- Job: carries torque between the two welded ends of a loader's drive shaft.
- Datum: the root edge of the weld bevel on the first end piece. The second end piece's root edge is 541 mm away. Each weld needs a 2 mm root gap.
- Each end piece has a collar 44.54 mm across that reaches about 26 mm past its root edge, and a 30 degree bevel that rises to 50 mm diameter.
- Behind one collar a tail of 43 mm diameter goes on, to 122 mm from that root edge.
- Hoses leave a clear circle of 75 mm; the weld crown adds 1.5 mm a side.
- Load: 950 Nm for a short time, with up to 346 Nm of bending. Speed up to 1,200 rpm.
- The shaft is lifted by hand, so mass counts.
- Mud and water outside.
- 10,000 a year.

The end pieces and the root gaps fix the length: 541 - 2 x 2 = 537 mm. I take drawn S355 tube, 50 x 3 mm, because it welds readily and matches the 50 mm bevels. It weighs 1.9 kg.

Its 44 mm bore clears the 43 mm tail but is too small for the collars. So both ends are bored to 44.5 mm for 25 mm, which leaves the collar a 0.04 mm press fit, and a short taper leads back to the stock bore.

The bored wall of 2.75 mm is the weakest section. Shear is 950,000 x 25 / 228,600 = 104 MPa, or 180 equivalent; with 76 MPa of bending it is 195, against 355 yield.

Each end has a 30 degree bevel down to a 0.5 mm root face. With the neighbour's bevel it makes a 60 degree V, which the weld can fill down to the collar. The tube is sawn, then both ends are turned.

The part in FreeCAD (millimetres):

```python
"""Tube, along X. x = 0 is its first end, one root gap (2 mm) past the datum, the first end piece's root edge."""

from math import radians, tan

import FreeCAD as App
import Part
from FreeCAD import Vector

CENTRES = 756  # between the cross joints at the shaft's two ends, with its sliding spline pushed together
TUBE_D = 50
TUBE_WALL = 3
SEAT_D = 44.5
SEAT_LENGTH = 25
VEE, ROOT_GAP, ROOT_FACE = 60, 2, 0.5  # each weld fills a V through the whole wall, down to the collar
NECK_END = 76
NECK_GAP = 1
MOUTH_AT = NECK_END + NECK_GAP  # the outer end of the second end piece, from the second cross joint
YOKE_WELD, SLEEVE_WELD = 55, 85  # the middle of each weld: from the first cross joint, and from the outer end of the second end piece
TUBE_START = YOKE_WELD + ROOT_GAP / 2
TUBE_LENGTH = CENTRES - MOUTH_AT - SLEEVE_WELD - ROOT_GAP / 2 - TUBE_START
BEVEL = tan(radians(VEE / 2))
TUBE_BEVEL = [(ROOT_GAP / 2, SEAT_D / 2 + ROOT_FACE), (ROOT_GAP / 2 + ((TUBE_D - SEAT_D) / 2 - ROOT_FACE) * BEVEL, TUBE_D / 2)]
TUBE_END = [(x - ROOT_GAP / 2, r) for x, r in TUBE_BEVEL]
TUBE_SEAT = [(0, SEAT_D / 2), (SEAT_LENGTH, SEAT_D / 2), (SEAT_LENGTH + 1, TUBE_D / 2 - TUBE_WALL)]

end = TUBE_SEAT[::-1] + TUBE_END

profile = end + [(TUBE_LENGTH - x, r) for x, r in reversed(end)]
points = [Vector(x, 0, r) for x, r in profile]
face = Part.Face(Part.makePolygon(points + [points[0]]))
result = face.revolve(Vector(0, 0, 0), Vector(1, 0, 0), 360)
Part.show(result)
```
